- Carries a bench press's air cylinder and clamps it anywhere along 90 mm of column.
- Positions count from the ram's axis, heights from the cylinder's seat.
- Cylinder: boss 37.9 x 12.5 long; four M8 nuts, flush with its face, on a 56.5 square, screwed from below. Its port, 12 above the seat on the column's side, needs an open ring spanner 36 across.
- Column: 29.98 diameter, 115 behind. Its left side has a keyway 6 wide and 3.5 deep.
- Stop pin: 5 x 14, pressed into the arm's left jaw 4.5 above the seat. It reaches 3 into the keyway, whose lower end stops the arm at its lowest.
- Lifting screw: M10, 54 left, 115 behind.
- Guide rod's bush: 16 x 20, 85 behind.
- Guide plate: 25 wide, ends 95 behind, rises to 29 below the seat. A 1.6 washer lies on it.
- Air unit: two M5 in the left side, 43.5 and 73.5 behind, 7 down.
- Switch bracket: two M5 on top, 23.5 right/87 behind and 39.1 right/96 behind.
- Front nameplate: 2 mm rivets, 49 apart.
- Load: 1,962 N upward at the ram.
- Oily workshop; 3,000 a year.

The ram's reaction reaches the column as 1,962 N × 0.115 m = 226 N·m. Boss, pad and ear are sand-cast in one piece of grey iron, then milled. Cylinder seat and all three bores are cut in one set-up, so ram, guide rod and column stay parallel.

- **Column bore, 46.5 long.** A boss adds 6 below the 29 mm body and a pad 11.5 above.
- **Clamp.** A 2 mm slit is closed by two M8 screws. At 8 N·m they pull 2 × 8 / (0.2 × 0.008) = 10 kN. Grip is estimated at 4 kN, to be tested. A 15 mm slot frees the left jaw from the lifting screw's ear, which would otherwise hold it back.
- **Recess underneath, 5 deep.** Without it the guide plate's washer could strike the arm. It leaves 5 over the plate and 3.4 over its washer.
- **Recess on top, 7 deep.** The spanner dips 18 − 12 = 6 below the seat.
- **Cylinder screws.** Pockets 10 deep sink their heads.

The part in CadQuery (millimetres):

```python
"""Arm. The cylinder's seat is z = 0, and the pad rises above it. The casting, of grey iron GJL-250, is milled all round."""

import math
import cadquery as cq

M5 = (5, 0.8)
M8 = (8, 1.25)
M10 = (10, 1.5)
M8_HOLE = 9
COLUMN_D = 30
COLUMN_Y = 115
LIFT_X = -54
LIFT_Y = COLUMN_Y
ARM_W, ARM_T, ARM_TOP, ARM_FRONT, ARM_REAR = 96, 29, 239, -52, 100
ARM_BOSS_D, ARM_BOSS_H, ARM_BOSS_FRONT, ARM_EDGE, ARM_EDGE_END = 58, 6, 96.5, 0.4, 110
LUG_W, LUG_END, ARM_R = 52, 146, 2
LUG_ROOT, LUG_FILLET = 116, 22  # the right jaw bends along a wide root
JAW_RELIEF_W, JAW_RELIEF_Y = 15, 90  # a slot frees the left jaw from the ear, so that it shuts on the column with little force
ARM_PAD_H, ARM_PAD_FRONT, ARM_PAD_R = 11.5, 95.5, 12  # lengthens the column's bore and deepens the clamp
ARM_EAR, ARM_EAR_ROOT, ARM_EAR_R = 10, 83, 8  # round the height screw
RECESS_W, RECESS_R = 36, 7.5  # of the two recesses in the arm
PORT_RECESS_YS, PORT_RECESS_DEPTH = (37.5, 60), 7  # on top: room for a spanner round the lower port's fitting
GUIDE_RECESS_YS, GUIDE_RECESS_DEPTH = (-21, ARM_BOSS_FRONT), 5  # underneath: clears guide plate and washer wherever the ram nut is set
STOP_PIN_D = 5
STOP_PIN_Z = 4.5
CLAMP_Y = 136
CLAMP_DEPTHS = (13, 27)
SLIT_W = 2
MOUNT_SEAT, MOUNT_HEAD_D = 19, 14  # the cylinder screws' heads lie below the arm's top
RIVET_DEPTH, BRACKET_SCREW_DEPTH = 7, 10
RIVET_PITCH = 49
RIVET_D = 2
CAP_BOSS_D = 38
TIE_PITCH = 56.5
GUIDE_Y = 85
GUIDE_BUSH_D = 16
FILTER_Y = 58.5
AIR_SCREW_PITCH, AIR_SCREW_Z = 30, 232
BOX_AT, BOX_ANGLE = (44, 81.5, 288.5), 30
FOOT_SCREWS, FOOT_SCREW_BACK = (-15, 3), 15
RIGHT = (1, 0, 0)
LEFT = (-1, 0, 0)
BACK = (0, 1, 0)
DOWN = (0, 0, -1)


def drill(body, d, origin, way, depth):
    return body.cut(cq.Workplane(cq.Plane(origin, normal=way)).circle(d / 2).extrude(depth))


def tap_drill(thread):
    """Stock drills go in tenths up to 13, and in halves above."""
    core = thread[0] - thread[1]
    return round(core, 1) if core < 13 else math.floor(2 * core) / 2


def tap(body, thread, origin, way, depth):
    """A thread at its major diameter, and the tap drill's hole beyond it."""
    d, pitch = thread
    body = drill(body, tap_drill(thread), origin, way, depth + 3 * pitch)
    return drill(body, d, origin, way, depth)


def block(size, origin):
    return cq.Workplane("XY", origin=origin).box(*size, centered=(True, True, False))


def arm_plan():
    side, lug, ear = ARM_W / 2, LUG_W / 2, LIFT_X - ARM_EAR
    plan = cq.Wire.makePolygon(
        [(-side, ARM_FRONT, 0), (side, ARM_FRONT, 0), (side, ARM_REAR, 0), (lug, LUG_ROOT, 0), (lug, LUG_END, 0),
         (-lug, LUG_END, 0), (-lug, LIFT_Y + ARM_EAR, 0), (ear, LIFT_Y + ARM_EAR, 0), (ear, LIFT_Y - ARM_EAR, 0),
         (-side, ARM_EAR_ROOT, 0)],
        close=True,
    )

    def at(v, *ys):
        return any(abs(v.Y - y) < 1e-6 for y in ys)

    plan = plan.fillet2D(ARM_EAR_R, [v for v in plan.Vertices() if v.X < 0 and ARM_FRONT + 1 < v.Y < LUG_END - 1])
    plan = plan.fillet2D(LUG_FILLET, [v for v in plan.Vertices() if at(v, LUG_ROOT)])
    return plan.fillet2D(ARM_R, [v for v in plan.Vertices() if at(v, ARM_FRONT, ARM_REAR, LUG_END)])


def arm_slab(thickness):
    return cq.Workplane("XY").newObject([arm_plan()]).toPending().extrude(-thickness)


def recess(front, rear, top, depth):
    return (
        cq.Workplane("XY", origin=(0, (front + rear) / 2, top))
        .rect(RECESS_W, rear - front)
        .extrude(-depth)
        .edges("|Z")
        .fillet(RECESS_R)
    )


side, lug, depth = ARM_W / 2, LUG_W / 2, ARM_T + ARM_BOSS_H

part = arm_slab(ARM_T).faces("|Z").edges().chamfer(ARM_EDGE)

# the chamfers end beside the column
part = part.union(arm_slab(ARM_T).cut(block((2 * ARM_W, 2 * ARM_EDGE_END, ARM_T), (0, 0, -ARM_T))))

# the deeper boss round the column
column_boss = (
    cq.Workplane("XY", origin=(0, COLUMN_Y + ARM_BOSS_D / 2, 0))
    .slot2D(2 * ARM_BOSS_D, ARM_BOSS_D, 90)
    .extrude(-depth)
    .intersect(arm_slab(depth))
    .cut(block((ARM_W, 2 * ARM_BOSS_FRONT, depth), (0, 0, -depth)))  # a flat that the guide plate passes
)
part = part.union(column_boss)

arm_pad = (
    block((LUG_W, LUG_END - ARM_PAD_FRONT, ARM_PAD_H), (0, (ARM_PAD_FRONT + LUG_END) / 2, 0))
    .edges("|Z and <Y")
    .fillet(ARM_PAD_R)
    .edges("|Z and >Y")
    .fillet(ARM_R)
    .faces(">Z")
    .edges()
    .chamfer(ARM_EDGE)
)
part = part.union(arm_pad)

# the left jaw's relief
jaw_relief = (
    cq.Workplane("XY", origin=(-lug - JAW_RELIEF_W / 2, (JAW_RELIEF_Y + LUG_END) / 2, 0))
    .slot2D(LUG_END - JAW_RELIEF_Y + JAW_RELIEF_W, JAW_RELIEF_W, 90)
    .extrude(-depth)
)
part = (
    part.cut(jaw_relief)
    .edges(cq.selectors.NearestToPointSelector((-lug - JAW_RELIEF_W, LIFT_Y + ARM_EAR, -ARM_T / 2)))
    .fillet(ARM_EAR_R)
)

part = part.cut(recess(*PORT_RECESS_YS, 0, PORT_RECESS_DEPTH))
part = part.cut(recess(*GUIDE_RECESS_YS, GUIDE_RECESS_DEPTH - ARM_T, depth))

for y, z, d in ((0, 0, CAP_BOSS_D), (GUIDE_Y, 0, GUIDE_BUSH_D), (COLUMN_Y, ARM_PAD_H, COLUMN_D)):  # all H7, bored in one set-up
    part = (
        part.copyWorkplane(cq.Workplane("XY", origin=(0, 0, z)))
        .pushPoints([(0, y)])
        .cskHole(d, d + 2 * ARM_EDGE, 90)
    )

# ISO 15552 square of bore 63
part = part.copyWorkplane(cq.Workplane("XY")).rarray(TIE_PITCH, TIE_PITCH, 2, 2).hole(M8_HOLE)
part = part.cut(
    cq.Workplane("XY", origin=(0, 0, -MOUNT_SEAT))
    .rarray(TIE_PITCH, TIE_PITCH, 2, 2)
    .circle(MOUNT_HEAD_D / 2)
    .extrude(-ARM_T)
)

part = tap(part, M10, (LIFT_X, LIFT_Y, 0), DOWN, ARM_T)
part = drill(part, STOP_PIN_D, (0, COLUMN_Y, STOP_PIN_Z), LEFT, lug)
part = part.cut(block((SLIT_W, LUG_END - COLUMN_Y, depth + ARM_PAD_H), (0, (LUG_END + COLUMN_Y) / 2, -depth)))
for below in CLAMP_DEPTHS:
    part = drill(part, M8_HOLE, (0, CLAMP_Y, -below), RIGHT, lug)
    part = tap(part, M8, (0, CLAMP_Y, -below), LEFT, lug + 1)
for x in (-RIVET_PITCH / 2, RIVET_PITCH / 2):
    part = drill(part, RIVET_D, (x, ARM_FRONT, -ARM_T / 2), BACK, RIVET_DEPTH)
for y in (FILTER_Y - AIR_SCREW_PITCH / 2, FILTER_Y + AIR_SCREW_PITCH / 2):
    part = tap(part, M5, (-side, y, AIR_SCREW_Z - ARM_TOP), RIGHT, BRACKET_SCREW_DEPTH)
box_place = cq.Location((*BOX_AT[:2], 0), (0, 0, 1), BOX_ANGLE)
for x in FOOT_SCREWS:
    screw_at = (box_place * cq.Location((x, FOOT_SCREW_BACK, 0))).toTuple()[0]
    part = tap(part, M5, screw_at, DOWN, BRACKET_SCREW_DEPTH)

result = part
```
